Fingers need something to pull on a small plywood filling door, 5 mm thick, in the top of a bedside clock. A 2.5 × 10 mm countersunk wood screw, its head flush with the door's underside, comes up through the door and holds this part, with its axis 10 mm from the door's free edge. When the door is folded right back, the part hangs upside down over the clock's end wall, which leaves room for 11 mm of height above the door; wet hands and a pull of a few newtons are normal, and the yearly need is one.

Wet fingers slip off a plain post, so the knob needs an undercut. It has an 8 mm neck that widens at 45° to a 13 mm head. Its height is 9 mm, inside the 11 mm that the folded door allows. The head's radius of 6.5 mm stays within the door's edge.

I print it solid in PETG, standing on its head. Above the small chamfer at the head's edge, each layer is then no wider than the one below, and the undercut needs no support.

The screw passes 5 mm of door and enters the knob by 5 mm. The pilot is 5.6 mm deep, so the point does not bottom before the joint is tight, and 3.4 mm of plastic remains above it. The pilot is drilled to 2.1 mm, because the 2.5 mm thread depends on that size. The neck leaves almost 3 mm of wall round it against splitting. A 0.5 mm chamfer takes the sharp edge off the head.

CAD program (build123d, mm):

```python
"""Knob."""

from build123d import *

PLY = 5
LID_TRIM_H = 9  # knob, hatch stop, keys and cancel button stand this high on the lid
KNOB_D, KNOB_FOOT_D = 13, 8
KNOB_SCREW_L = 10
KNOB_PILOT = 2.1
KNOB_PILOT_L = KNOB_SCREW_L - PLY + 0.6
ON_FLOOR = (Align.CENTER, Align.CENTER, Align.MIN)

neck, flare = LID_TRIM_H / 2, (KNOB_D - KNOB_FOOT_D) / 2
with BuildPart() as knob:
    with BuildSketch(Plane.XZ):
        Polygon((0, 0), (KNOB_FOOT_D / 2, 0), (KNOB_FOOT_D / 2, neck), (KNOB_D / 2, neck + flare), (KNOB_D / 2, LID_TRIM_H), (0, LID_TRIM_H), align=None)
    revolve(axis=Axis.Z)
    chamfer(knob.edges().sort_by(Axis.Z)[-1], 0.5)
    Cylinder(KNOB_PILOT / 2, KNOB_PILOT_L, align=ON_FLOOR, mode=Mode.SUBTRACT)

result = knob.part
```
